Each track of a 479 kg underwater crawler hangs on one upright plate inside its belt. We need 120 a year.

Positions are (y, z): y rearward from midway between the wheels, z above the floor.

- Wheel drive at (435, 160): pilot 100 mm, six M10 on 122 mm, 540 N m peak.
- Idler slider at (-435, 160): neck 40 long, 30 high; moves 20 mm each way.
- Axles and spacers, 14 mm spigots with M10 screws: z 198 at y -290, -180, -25, 130, 240; z 94 at the same y; z 248 at y -215, -5, 205.
- Grease valve, a hexagon 14 mm across flats, passes through at (232, 155).
- Crossbeams, 60 x 80 mm, meet the inner face at (-102, 182) and (185, 182). The tension spring's bracket thrusts 8.4 kN into the plate beside the rear one.

Stay between the belt's runs, z 34 to 286, and within 126 mm of the wheel centres at the ends. Silt and water all round.

Everything in the track is located from this plate, so I cut all its openings in one laser job from 8 mm S355. It takes the welds of beams and bracket, and is painted afterwards. Paint for use under water is some 0.3 mm thick: it would shut the 14.3 mm spigot holes to 13.7 mm, fill the play in the idler's slot, and let the drive's screws work loose. So these openings are masked first, and on both faces a 150 mm circle round the drive's centre, 20 mm circles round the spigot holes, and 96 x 64 mm round the slot's middle. On the outer face the holes at z 94 and y -180, -25 and 130 get 50 mm circles: the road rollers' 48 mm thrust washers bear there, and the rollers have only 0.3 mm play at each end. The slot and its faces get grease instead, and the ring left bare round the drive's screw heads is painted once they are tight.

The plate runs from y -503 to 520 and z 72 to 266, which leaves 20 mm under the belt's upper run. Its ends stay inside the belt's curve.

The drive sits in a 100.4 mm bore. At 540 N m each of its six screws carries 540 / (6 x 0.061) = 1.5 kN from the torque. The belt, on a pitch radius of 134 mm, pulls with 540 / 0.134 = 4.0 kN, which adds 4.0 / 6 = 0.7 kN. That makes up to 2.2 kN a screw, mostly by friction under the flange.

The idler's slot is 80 x 30.6 mm: the 40 mm neck plus 20 mm each way, with 0.3 mm play above and below. It is closed in front by 28 mm of plate, so the two sides of the slot can't spread. The thirteen spigot holes are 14.3 mm, which lets axles enter after welding. A 20 mm hole passes the grease valve.

The model, in CadQuery:

```python
"""Frame plate."""

import cadquery as cq

CLEAR = {3: 3.2, 6: 6.6, 8: 9, 10: 11, 12: 13.5}
LINK = 60
LINKS = 43
TEETH = 14
WHEEL_Y = (LINKS - TEETH) * LINK / 4
WHEEL_Z = 160
FRAME_T = 8
PLATE_Y = -25
PLATE_Z = (82, 222)
POST_Y = [PLATE_Y + step for step in (-265, -155, 0, 155, 265)]
POST_Z, ROLLER_Z, CARRIER_Z = 198, 94, 248
CARRIER_Y = (-215, -5, 205)
AXLE_HOLE = 14.3
DRIVE_PILOT = 100
DRIVE_PCD = 122
TAKE_UP = 20
RETRACT = 20
SLIDER_L = 40
SLIDER_H = 30
SLIDE_PLAY = 0.3
SPRING_DROP = 5
GREASE_VALVE_Y = 232
SPRING_Z = WHEEL_Z - SPRING_DROP
ACCESS_HOLE = 20


def outline(corners):
    """A closed sketch through corners; a third number rounds that corner."""
    points = [c[:2] for c in corners]
    sketch = cq.Sketch().polygon(points + points[:1])
    for x, y, r in corners:
        sketch = sketch.reset().vertices(cq.selectors.NearestToPointSelector((x, y, 0))).fillet(r)
    return sketch.reset()


POSTS = [(y, POST_Z) for y in POST_Y] + [(y, ROLLER_Z) for y in POST_Y[::4]]
ROLLERS = [(y, ROLLER_Z) for y in POST_Y[1:4]]
CARRIERS = [(y, CARRIER_Z) for y in CARRIER_Y]
FRAME_LOW = PLATE_Z[0] - 10


def make_frame_plate():
    """Carries the wheel drive, the axles, and the slot that guides the idler.
    Drawn lying flat: x is the brief's y, y is its z, and the thickness is centred on z = 0"""
    low, high, tip, end = FRAME_LOW, CARRIER_Z + 18, -WHEEL_Y - TAKE_UP - 48, WHEEL_Y + 85
    slot = (
        cq.Workplane("XY")
        .box(SLIDER_L + RETRACT + TAKE_UP, SLIDER_H + 2 * SLIDE_PLAY, 2 * FRAME_T)
        .edges("|Z")
        .fillet(3)
        .translate((-WHEEL_Y + (RETRACT - TAKE_UP) / 2, WHEEL_Z, 0))
    )
    return (
        cq.Workplane("XY")
        .placeSketch(outline([(tip, WHEEL_Z - 60, 40), (-320, low, 30), (end, low, 60), (end, WHEEL_Z + 88, 60), (230, high, 30), (-250, high, 30), (tip, WHEEL_Z + 60, 40)]))
        .extrude(FRAME_T / 2, both=True)
        .cut(slot)
        .faces(">Z")
        .workplane(origin=(0, 0, 0))
        .pushPoints(POSTS + ROLLERS + CARRIERS)
        .hole(AXLE_HOLE)
        .pushPoints([(GREASE_VALVE_Y, SPRING_Z)])
        .hole(ACCESS_HOLE)
        .center(WHEEL_Y, WHEEL_Z)
        .hole(DRIVE_PILOT + 0.4)
        .polarArray(DRIVE_PCD / 2, 0, 360, 6)
        .hole(CLEAR[10])
    )


result = make_frame_plate()
```
